- Carries a satellite receiver with a built-in compass, high inside a drone's dome and away from the power wires.
- Datum: the receiver's centre. Two hexagon posts, 5.5 mm across flats with M3 threads, end under the shelf at x = ±60.
- The receiver is 50 mm in diameter, weighs 32 g and has two M3 threads in its flat base at x = ±16. Its lead leaves through the middle of the base.
- Stay within 78 mm of the centre, and leave the space fore and aft open: radios below are lifted out past the shelf.
- Nothing magnetic near the compass. Vibration from the rotors.
- 50 a year.

The compass rules out plain steel, so the shelf is 2 mm aluminium, laser-cut flat and anodised. It is a 130 x 12 mm strip that widens to a 50 mm disc under the receiver. That supports the whole base yet leaves the radios free to come out fore and aft.

Taken as a plain 12 mm strip on supports 120 mm apart, its stiffness is 48 x 69,000 x 8 / 120³ = 15 N/mm, so the receiver's 0.31 N bends it about 0.02 mm. Fillets of 10 mm ease the corners where strip and disc meet.

A 20 mm hole in the middle passes the lead. The 3.4 mm holes at ±60 keep 3.3 mm of metal to the rounded ends, and two more at ±16 take the receiver's screws from below.

CAD program (FreeCAD, mm):

```python
"""Shelf."""

import FreeCAD as App
import Part
from FreeCAD import Vector

SHEET = 2
M3_FREE = 3.4
SHELF = 130
SHELF_POST_X = 60
GNSS_D = 50
GNSS_SCREW_X = 16


def holes(d, places):
    """Round holes through the sheet."""
    return [Part.makeCylinder(d / 2, SHEET, Vector(x, y, 0)) for x, y in places]


SHELF_BOLTS = [(SHELF_POST_X, 0), (-SHELF_POST_X, 0)]

r = 12 / 2
x = SHELF / 2 - r
slot = Part.Wire([
    Part.LineSegment(Vector(-x, -r, 0), Vector(x, -r, 0)).toShape(),
    Part.Arc(Vector(x, -r, 0), Vector(x + r, 0, 0), Vector(x, r, 0)).toShape(),
    Part.LineSegment(Vector(x, r, 0), Vector(-x, r, 0)).toShape(),
    Part.Arc(Vector(-x, r, 0), Vector(-x - r, 0, 0), Vector(-x, -r, 0)).toShape(),
])
shelf = Part.Face(slot).extrude(Vector(0, 0, SHEET))
shelf = shelf.fuse(Part.makeCylinder(GNSS_D / 2, SHEET)).removeSplitter()

corners = [
    e for e in shelf.Edges
    if abs(e.CenterOfMass.x) < GNSS_D / 2 - 0.1
    and abs(e.CenterOfMass.z - SHEET / 2) < 0.01
]
shelf = shelf.makeFillet(10, corners)

shelf = shelf.cut(holes(M3_FREE, SHELF_BOLTS + [(GNSS_SCREW_X, 0), (-GNSS_SCREW_X, 0)]))
shelf = shelf.cut(Part.makeCylinder(10, SHEET))

result = shelf
Part.show(result)
```
